Three of these hold a clear plastic guard upright round the prize chute of a crane cabinet. They stand outside it, at three quarter points of its circle.
- The guard is a round shell, 280 mm across and 3 mm thick, up to 242 mm high, standing on a flat deck.
- At each bracket it has two 4.5 mm holes, 25 and 95 mm above the deck. M4 screws come through from inside, where prizes fall and nothing bulky may stand.
- The deck is screwed from above with M4.
- Worst load: the crane's grabber pushes at the rim with up to 14 N, in any direction.
- Outside the guard, 40 mm of deck are free.
- Dry indoor air, in sight of the players. 24,000 a year.

A push of 14 N at 242 mm tips the shell about its far edge. The brackets that hold it down then feel about 14 × 242 / 280 = 12 N each. A plain angle is enough: 2 mm steel, 20 mm wide, blanked, bent and zinc plated.

The foot is 24 mm long, with its screw hole 16 mm from the guard, so that a screwdriver passes beside the upright. The lift bends the foot with 12 × 16 = 192 N mm, which is 19 MPa beside the screw hole, where 15.5 by 2 mm of steel is left.

The upright is 110 mm high and takes both screws. Its M4 threads are in the bracket itself, with collars drawn 1.7 mm outward, so only low screw heads show inside the chute and no nuts are needed. At 20 mm wide, the flat upright stands off the round shell by only 0.4 mm at its edges.

CAD program (build123d, mm):

```python
"""Guard bracket. Its foot is screwed to the deck."""

import math
from build123d import *

CLEAR = {2: 2.4, 3: 3.4, 4: 4.5, 6: 6.6, 8: 8.4}  # clearance holes by thread
TAP_COLLAR = {2: 0.8, 3: 1.3, 4: 1.7}  # drawn round tapped holes in sheet, which then hold more thread than a nut
SHEET_T = 2
BRACKET_W = 20
BRACKET_H = 110
BRACKET_FOOT = 24
BRACKET_SCREWS = (25, 95)


def outline(*corners):
    """A polygon; a third number rounds that corner."""
    points = [c[:2] for c in corners]
    if sum(a[0] * b[1] - a[1] * b[0] for a, b in zip(points, points[1:] + points[:1])) < 0:
        points.reverse()
    with BuildSketch() as sketch:
        Polygon(*points, align=None)
        for x, y, radius in (c for c in corners if len(c) == 3):
            fillet(sketch.vertices().sort_by_distance((x, y, 0))[0], radius)
    return sketch.sketch


def holes(*sets):
    """Circles: each set is a diameter and its places."""
    with BuildSketch() as sketch:
        for diameter, places in sets:
            with Locations(*places):
                Circle(diameter / 2)
    return sketch.sketch


def tap_collars(thread, t, places):
    with BuildSketch() as sketch:
        add(holes((thread + t, places)))
        add(holes((thread, places)), mode=Mode.SUBTRACT)
    return sketch.sketch


def angle(along_x, along_y, t):
    """An L of sheet with its outer corner on the origin; the signs say where the legs point."""
    tx, ty = math.copysign(t, along_x), math.copysign(t, along_y)
    return outline((0, 0, 2 * t), (along_x, 0), (along_x, ty), (tx, ty, t), (tx, along_y), (0, along_y))


with BuildPart() as bracket:
    extrude(Plane.XZ * angle(BRACKET_FOOT, BRACKET_H, SHEET_T), BRACKET_W / 2, both=True)
    screws = [(0, z) for z in BRACKET_SCREWS]
    extrude(Plane.YZ * holes((4, screws)), SHEET_T, mode=Mode.SUBTRACT)
    extrude(Plane.YZ.offset(SHEET_T) * tap_collars(4, SHEET_T, screws), TAP_COLLAR[4])
    extrude(holes((CLEAR[4], [(BRACKET_FOOT - 8, 0)])), SHEET_T, mode=Mode.SUBTRACT)

result = bracket.part
```
